- Gives a floor robot's drive wheel its grip on wood, tile and carpet, and over 12 mm door sills.
- Datum: the side face of the hub's flange, which is 58.6 mm across. From there the ABS rim runs 15.7 mm, narrowing from 57.2 to 56.8 mm.
- The wheel must measure 65 mm over the tread, which sets the robot's height above the floor.
- It carries up to 14.5 N and passes on up to 0.5 N m. It must never creep round on the hub.
- Dust, hair and damp floors; it must run quietly on hard floors.
- Two to a robot, 120,000 a year.

Creep is ruled out by moulding the tyre straight onto the hub, in a TPE grade that bonds to ABS. The peak torque gives 500 / 28.5 = 17.5 N at the rim. Over a bonded area of about 2,690 mm² that is only 0.007 MPa.

The tyre is 15 mm wide, lies against the flange and stops 0.7 mm short of the rim's end. For sills it has blocks 1.6 mm high, on a band about 2.4 mm thick.

There are two rows of 30 blocks, offset by half a pitch. Each block's top covers 48% of the pitch, so one row or the other nearly always touches the floor and the wheel rolls smoothly.

The offset also suits the mould. It parts between the two rows, and each row draws out to its own side with 0.6 degrees of draft.

The part in CadQuery (millimetres):

```python
"""Tyre. Moulded onto the hub, in a grade that bonds to it.

Built about the wheel's axis from the tyre's middle plane: the side face of the hub's flange lies at z = -7.5, and the rim runs from there toward +z."""

from math import cos, radians, sin
import cadquery as cq

DRAFT = 0.6
WHEEL_X, TYRE_D, TYRE_W, TREAD, BLOCKS, WHEEL_W, HUB_D = 111, 65, 15, 1.6, 30, 18, 57


def polar(r, angle):
    """The point at r from the axis, angle degrees from the first axis."""
    return r * cos(radians(angle)), r * sin(radians(angle))


HUB_X = (WHEEL_X - WHEEL_W / 2 - 0.2, WHEEL_X + WHEEL_W / 2 - 0.2)
TYRE_BED = [(HUB_D / 2 + 0.1, -TYRE_W / 2), (HUB_D / 2 - 0.1, HUB_X[1] - WHEEL_X - 0.6)]  # (r, z) of the hub's rim


def tread_row():
    """Half the tyre's width: a band with flats between the blocks, and the blocks standing on its corners."""
    tip, root, pitch = TYRE_D / 2, TYRE_D / 2 - TREAD, 360 / BLOCKS
    flat = root * cos(radians((0.5 - 0.33) * pitch))
    corner = flat / cos(radians(pitch / 2))
    row = (
        cq.Workplane("XY")
        .polyline([polar(corner, k * pitch) for k in range(BLOCKS)])
        .close()
        .extrude(TYRE_W / 2, taper=DRAFT)
    )

    # the flanks run on below the root, so that each block is sunk into the band
    (tip_x, tip_y), (root_x, root_y) = polar(tip, 0.24 * pitch), polar(root, 0.33 * pitch)
    foot_x, foot_y = root_x + (root_x - tip_x) / 2, root_y + (root_y - tip_y) / 2
    block = (
        cq.Workplane("XY")
        .polyline([(foot_x, -foot_y), (tip_x, -tip_y), (tip_x, tip_y), (foot_x, foot_y)])
        .close()
        .extrude(TYRE_W / 2, taper=DRAFT)
    )
    for k in range(BLOCKS):
        row = row.union(block.rotate((0, 0, 0), (0, 0, 1), k * pitch))
    return row


row = tread_row()
tyre = row.union(row.mirror("XY").rotate((0, 0, 0), (0, 0, 1), 0.5 * 360 / BLOCKS))

bore = (
    cq.Workplane("XZ")
    .polyline([(0, TYRE_BED[0][1]), *TYRE_BED, (0, TYRE_BED[1][1])])
    .close()
    .revolve(360, (0, 0, 0), (0, 1, 0))
)

result = tyre.cut(bore)
```
